Tubes and leads gather in front of the back plate of a pod stage. From below they should be hidden and kept from sagging onto the drive housing.

The back plate is 400 mm long and 15 mm thick. Take the datum on its underside, at mid length, at the rear edge that touches the tool's wall plate. Three M3 threads point up into the underside, 7.5 mm in front of the datum line: one at the middle and one 170 mm to each side.

A 10 mm bundle of tubes comes up from below, 150 mm to the right and 21 mm forward. A 4.8 mm cable comes up 15 mm to the left of it. Most of the other leads hang within 40 mm forward.

The housing's top is 8.5 mm below the datum. Allow 10 N of leads. It is wiped with alcohol. We need 300 a year.

Only 8.5 mm is free below, and screw heads need part of it, so a flat sheet is the natural answer. I cut it by laser from 1.5 mm 5052-H32 and leave it unbent. With button heads it takes 3.2 mm of the room.

The sheet is 396 × 43 mm. It stops 2 mm short of each end of the back plate and 1 mm short of the wall, so it never holds the stage off its seat. It reaches 44 mm forward and covers most of the hanging leads.

Beyond the back plate it overhangs 29 mm. The leads push it down, away from the plate, so it bends about the screws, 36.5 mm behind its front edge. If a strip 40 mm wide at one screw takes all 10 N, the stress across the hole is 10 × 36.5 / ((40 − 3.4) × 1.5² / 6) = 27 MPa. The sheet yields at about 160 MPa, so no lip is needed.

One slot of 44 × 11 mm passes both the tube bundle and the cable. The corners have 3 mm radii, and the sheet is anodised.

The part in build123d (millimetres):

```python
"""Cable tray. The origin is 96 mm above the brief's datum; x points right, y back to the wall and z up."""

from typing import NamedTuple
from build123d import *

UP = (0, 0, 1)
ORIGIN = (0, 0, 0)
CUT = Mode.SUBTRACT
SHEET_T = 1.5
CABLE_SLOT_AT, CABLE_SLOT = (150, -21), (44, 11)
STAGE_HALF = 200
STAGE_T = 15
STAGE_BOTTOM = -96
TRAY_DEPTH = 44
CLEARANCE = {2: 2.4, 3: 3.4, 4: 4.5, 5: 5.5, 6: 6.6, 8: 9}
COUNTERBORE = {2: 4.2, 3: 6, 4: 8, 5: 9.5, 6: 11, 8: 14}
COUNTERSINK = 2.24  # ISO 10642: the head across, in diameters


class Screws(NamedTuple):
    """A pattern of like screws: where their heads bear, the way they point, the length that they pass freely, and how deep the heads are sunk."""
    kind: str
    d: float
    length: float
    seats: list
    way: tuple
    grip: float
    sunk: float = 0

    def at(self, *places):
        """The pattern at each of these places, which are all turned alike."""
        way = (places[0] * Pos(self.way)).position - places[0].position
        return self._replace(seats=[tuple((p * Pos(s)).position) for p in places for s in self.seats], way=tuple(way))

    def seen_from(self, place):
        return self.at(place.inverse())

    def mouths(self):
        return [Vector(s) + Vector(self.way) * self.grip for s in self.seats]


def facing(at, way, across=None):
    """A place at a point, its z along way."""
    return Plane(origin=at, x_dir=across, z_dir=way).location


TRAY_SCREWS = Screws("Button", 3, 6, [(x, -STAGE_T / 2, STAGE_BOTTOM - SHEET_T) for x in (-170, 0, 170)], UP, SHEET_T)


def rounds(d, length, points=(ORIGIN,), way=UP, mode=Mode.ADD):
    with Locations(*[facing(p, way) for p in points]):
        Cylinder(d / 2, length, align=(Align.CENTER, Align.CENTER, Align.MIN), mode=mode)


def drill(d, depth, points=(ORIGIN,), way=UP):
    rounds(d, depth, points, way, CUT)


def countersink(d, depth, points, way):
    with Locations(*[facing(p, way) for p in points]):
        Cone(d / 2 + depth, d / 2, depth, align=(Align.CENTER, Align.CENTER, Align.MIN), mode=CUT)


def panel(w, h, r, *centres):
    """A sketch of round-cornered rectangles."""
    with BuildSketch() as sketch:
        with Locations(*centres or [(0, 0)]):
            RectangleRounded(w, h, r)
    return sketch.sketch


def slots(w, h, *centres):
    with BuildSketch() as sketch:
        with Locations(*centres or [(0, 0)]):
            SlotOverall(max(w, h), min(w, h), rotation=90 * (h > w))
    return sketch.sketch


def along_z(sketch, z0, z1, mode=Mode.ADD):
    """Extrudes a sketch in (x, y)."""
    extrude(Plane.XY.offset(min(z0, z1)) * sketch, abs(z1 - z0), dir=UP, mode=mode)


def clear(screws):
    """Clearance holes, with their counterbores or countersinks."""
    drill(CLEARANCE[screws.d], screws.grip, screws.seats, screws.way)
    if screws.sunk:
        drill(COUNTERBORE[screws.d], screws.sunk, screws.seats, -Vector(screws.way))
    if screws.kind == "Countersunk":
        countersink(screws.d, (COUNTERSINK - 1) * screws.d / 2, screws.seats, screws.way)


with BuildPart() as part:
    along_z(panel(2 * STAGE_HALF - 4, TRAY_DEPTH - 1, 3, (0, -(TRAY_DEPTH + 1) / 2)), STAGE_BOTTOM - SHEET_T, STAGE_BOTTOM)
    along_z(slots(*CABLE_SLOT, CABLE_SLOT_AT), STAGE_BOTTOM - SHEET_T, STAGE_BOTTOM, CUT)
    clear(TRAY_SCREWS)

result = part.part
```
